Design the support for the right side of a tilting camera, 14 mm wide and high, on a racing drone. It holds onto a round post, 5 mm across and 20 mm long between two decks; the datum is the post's axis at the lower deck. The camera's flat side lies 2.8 mm inward of that axis, and its M2 pivot screw, with a head up to 3.8 mm across, sits 8 mm behind it and 10.8 mm up, with 1 mm of adjustment forward and back. Friction at the screw keeps the tilt, and the camera's lower corners must swing freely. By hand, the support should swivel outward to release the camera. A crash loads it with about 4 N at the pivot, and a parked car reaches 60 °C. The shop's filament printers take no rubbery material, and 1,000 are made a year.

A soft sleeve would simply stretch over the post, but rubbery filament is ruled out and PLA softens near 60 °C. I print it in PETG, upright, and let a slit do the stretching.

The sleeve is 7.3 mm across with a 4.94 mm bore, so it grips the 5 mm post as a spring clip and still swivels by hand. Its round wall would stand 0.85 mm past the camera's side. The slit is therefore 3 mm wide and faces the camera, which removes the rear of that bulge where the lower corners swing. The front of the bulge stays, so a camera at a slight tilt needs its pivot toward the rear of the slot.

A wall runs back from the sleeve, 16 mm high at the pivot and only about 6 mm at the post, to keep the lens's view open. The level slot is 2.2 x 4.2 mm. Outside it, a recess leaves 2 mm under the screw head and is open at the top and tail. A sideways crash load bends this web above the recess's floor, 2 mm below the pivot: 4 x 2 / (8 x 2² / 6) = 1.5 MPa. Grip after a hot day is to be tested.

The model, in CadQuery:

```python
"""Right cheek."""

import math
import cadquery as cq

POST_D = 5
FRONT_POST_Y = 9.8
GRIP = 0.06  # the sleeves are drawn this much under the standoffs; upright bores print 0.1 to 0.2 smaller still
SLEEVE_BORE = POST_D - GRIP
CHEEK_SLIT = 3  # wide, so that the camera's lower corners swing past the stiff sleeve
CHEEK_SLIT_ANGLE = -70  # toward the camera
LEAD_IN = 0.5
CAMERA_W = 14  # nano camera, 14 x 14
SLEEVE_D = 7.3
CHEEK_L, CHEEK_T = 13.2, 2.2
CHEEK_H = 16  # ends 4 below the upper deck
CHEEK_END_R, CHEEK_EDGE_R = 0.9, 0.4
SLEEVE_H = 5.8
CHEEK_SLOPE = [(5.2, CHEEK_H, 2.5), (1.5, 6.4, 3)]
PIVOT_X, PIVOT_Z, PIVOT_TRAVEL = 8, 10.8, 2  # camera corners less than 9.2 from the pivot swing clear of the upper deck
PIVOT_SLOT_W, PIVOT_RECESS_W = 2.2, 4  # the buyer's M2 screws clamp the camera to the cheeks, and so hold its tilt
PIVOT_WEB = 2  # under the screw's head
CHEEK_FACE_Y = CAMERA_W / 2 - FRONT_POST_Y


def outline(corners):
    """A closed outline with each corner rounded by its own radius."""
    points = [(x, y) for x, y, _ in corners]
    shape = cq.Sketch().polygon(points + points[:1])
    for x, y, radius in corners:
        if radius:
            shape = shape.reset().vertices(cq.selectors.NearestToPointSelector((x, y, 0))).fillet(radius)
    return shape.reset()


def sleeve_bore(height, slit, slit_angle):
    """The room that a standoff takes in a sleeve, with a lead-in at the lower mouth and the slit that lets the sleeve spring."""
    bore_r = SLEEVE_BORE / 2
    bore = (
        cq.Workplane("XZ")
        .polyline([(0, 0), (bore_r + LEAD_IN, 0), (bore_r, LEAD_IN), (bore_r, height), (0, height)])
        .close()
        .revolve(360, (0, 0, 0), (0, 1, 0))
    )
    gap = (
        cq.Workplane("XY")
        .box(POST_D, slit, height, centered=(False, True, False))
        .rotate((0, 0, 0), (0, 0, 1), slit_angle)
    )
    return bore.union(gap)


radius = SLEEVE_D / 2
tail = cq.Vector(CHEEK_L, CHEEK_FACE_Y + CHEEK_T)
tangent = math.atan2(tail.y, tail.x) + math.acos(radius / tail.Length)
corner_x = math.sqrt(radius**2 - CHEEK_FACE_Y**2)  # where the camera's side meets the sleeve
half = PIVOT_RECESS_W / 2
front, back, top = -PIVOT_TRAVEL / 2 - half, CHEEK_L - PIVOT_X + 1, CHEEK_H - PIVOT_Z + 1

# The sleeve, and a wedge that runs back from it to the camera's side
cheek = (
    cq.Workplane("XY")
    .moveTo(corner_x, CHEEK_FACE_Y)
    .lineTo(CHEEK_L, CHEEK_FACE_Y)
    .lineTo(tail.x, tail.y)
    .lineTo(radius * math.cos(tangent), radius * math.sin(tangent))
    .threePointArc((-radius, 0), (corner_x, CHEEK_FACE_Y))
    .close()
    .extrude(CHEEK_H + 1)
    .edges("|Z").edges(">X").fillet(CHEEK_END_R)
    .edges("|Z")
    .edges(cq.selectors.NearestToPointSelector((corner_x, CHEEK_FACE_Y, (CHEEK_H + 1) / 2)))
    .fillet(CHEEK_EDGE_R)
)

# Low at the sleeve, to leave the lens its view
side_view = (
    cq.Workplane("XZ", origin=(0, SLEEVE_D, 0))
    .placeSketch(outline([(-radius - 1, -1, 0), (CHEEK_L + 1, -1, 0), (CHEEK_L + 1, CHEEK_H, 0),
                          *CHEEK_SLOPE, (-radius - 1, SLEEVE_H, 0)]))
    .extrude(2 * SLEEVE_D)
)
cheek = cheek.intersect(side_view)
crown = cheek.faces().filter(lambda side: side.normalAt().z > 0.2)
crown_edges = [edge for side in crown.vals() for edge in side.Edges()]
rim = [edge for edge in crown_edges if sum(edge.isSame(other) for other in crown_edges) == 1]
cheek = cheek.newObject(rim).fillet(CHEEK_EDGE_R)
cheek = cheek.cut(sleeve_bore(CHEEK_H, CHEEK_SLIT, CHEEK_SLIT_ANGLE))

# The slot of the camera screw, and the recess of its head, which is open at top and tail
slot = (
    cq.Workplane("XZ", origin=(PIVOT_X, CHEEK_FACE_Y, PIVOT_Z))
    .slot2D(PIVOT_TRAVEL + PIVOT_SLOT_W, PIVOT_SLOT_W)
    .extrude(-PIVOT_WEB)
)
recess = (
    cq.Workplane("XZ", origin=(PIVOT_X, CHEEK_FACE_Y + PIVOT_WEB, PIVOT_Z))
    .placeSketch(outline([(front, -half, half), (back, -half, 0), (back, top, 0),
                          (front - half, top, 0), (front - half, half, 0), (front, half, 0)]))
    .extrude(-SLEEVE_D)
)
result = cheek.cut(slot).cut(recess)
```
